Two tanks on our grinder, one for oil and one for coolant, each need a drain under the floor, with one design for both: 400 a year.

Datum is the axis of the drain hole, 14 wide, and the underside of the tank's floor, which is 2 or 3 mm steel. The tank's front face is 22 in front of the axis on one tank and 30 on the other, and the drain must not stand out past it. Under the oil tank there are only 60 to the ground, so the plug has to be undone from the front. It is a G3/8 plug with 12 of thread and a sealing flange 21 in diameter.

The liquid's pressure is next to nothing; the plug's tightening, about 40 N m, is the real load. No liquid should stay standing at the drain.

The liquid must turn from down to forward in very little height, so I use a solid block with two crossing holes instead of an elbow. S235 square bar, 32 x 32, sawn to 37 long, welds to either floor. Outside, only its front needs machining: it is faced to 36 long, square to the thread, because the plug's flange seals there and would leak on saw marks. Holes and thread are done in a jig.

A 12 hole goes 19 down from the top, inside the floor's 14 hole, so no lip holds liquid back. From the front the G3/8 port runs 18 deep at 19 below the floor and meets it. The plug uses 12 of that, so it never shuts the way itself.

At that height the 21 flange has 8.5 free above it and 2.5 below, so it seals on a full face. The wall under the thread is 4.7 and at its sides 7.7. The front face is 18 from the axis, inside both tanks' fronts, and the block hangs 32 down, clear of the ground.

The model, in build123d:

```python
"""Drain boss."""

import math
from build123d import *

X, Y, Z = Vector(1, 0, 0), Vector(0, 1, 0), Vector(0, 0, 1)
ADD, CUT = Mode.ADD, Mode.SUBTRACT
LOW = (Align.CENTER, Align.CENTER, Align.MIN)


def axial(at, way):
    """The place of a round piece: its z along way, its x along X (along Y if it lies along X)."""
    return Location(Plane(at, x_dir=Y if abs(way.X) > 0.5 else X, z_dir=way))


def both(size):
    return -size, size


FLOOR = Location()
G38 = 16.66
DRAIN_BOSS = (both(16), both(18), (-32, 0))
DRAIN_D = 12
DRAIN_PORT = axial((0, DRAIN_BOSS[1][0], -19), -Y)


def block(xs, ys, zs, mode=ADD):
    with Locations((min(xs), min(ys), min(zs))):
        Box(*(abs(b - a) for a, b in (xs, ys, zs)), align=Align.MIN, mode=mode)


def rods(starts, way, d, length, mode=ADD):
    with Locations(*[axial(at, way) for at in starts]):
        Cylinder(d / 2, length, align=LOW, mode=mode)


def rod(start, way, d, length, mode=ADD):
    rods([start], way, d, length, mode)


def disc(d, zs, mode=ADD):
    rod((0, 0, min(zs)), Z, d, abs(zs[1] - zs[0]), mode)


def outline(corners):
    """The face inside corners (u, v) or (u, v, radius)."""
    points, ends, edges = [Vector(*c[:2]) for c in corners], [], []
    for k, (point, corner) in enumerate(zip(points, corners)):
        r = corner[2] if len(corner) > 2 else 0
        back, ahead = (points[k - 1] - point).normalized(), (points[(k + 1) % len(points)] - point).normalized()
        half = math.radians(back.get_angle(ahead)) / 2
        ends.append([point + way * (r / math.tan(half)) for way in (back, ahead)])
        if r:
            edges.append(Edge.make_three_point_arc(ends[k][0], point + (back + ahead).normalized() * (r / math.sin(half) - r), ends[k][1]))
    edges += [Edge.make_line(ends[k - 1][1], ends[k][0]) for k in range(len(ends)) if (ends[k - 1][1] - ends[k][0]).length > 1e-6]
    return Face(Wire.combine(edges)[0])


def turned(profile, mode=ADD, place=FLOOR):
    """A profile (r, z) revolved about z."""
    revolve(place * Plane.XZ.location * outline(profile), Axis.Z.located(place), mode=mode)


def stepped(start, *steps, bore=0):
    """The profile of a shaft that starts at z = start; each step is (diameter, z at its end). bore: a diameter, or such steps."""

    def side(steps):
        starts = [start, *(end for _, end in steps)]
        return [(d / 2, z) for (d, end), begin in zip(steps, starts) for z in (begin, end)]

    first, *inside = side(bore if isinstance(bore, list) else [(bore, steps[-1][1])])
    return [first, *side(steps), *inside[::-1]]


with BuildPart() as boss:
    block(*DRAIN_BOSS)
    disc(DRAIN_D, (DRAIN_PORT.position.Z, 0), CUT)
    turned(stepped(-DRAIN_BOSS[1][1], (G38, 0)), CUT, DRAIN_PORT)  # G3/8 port

result = boss.part
```
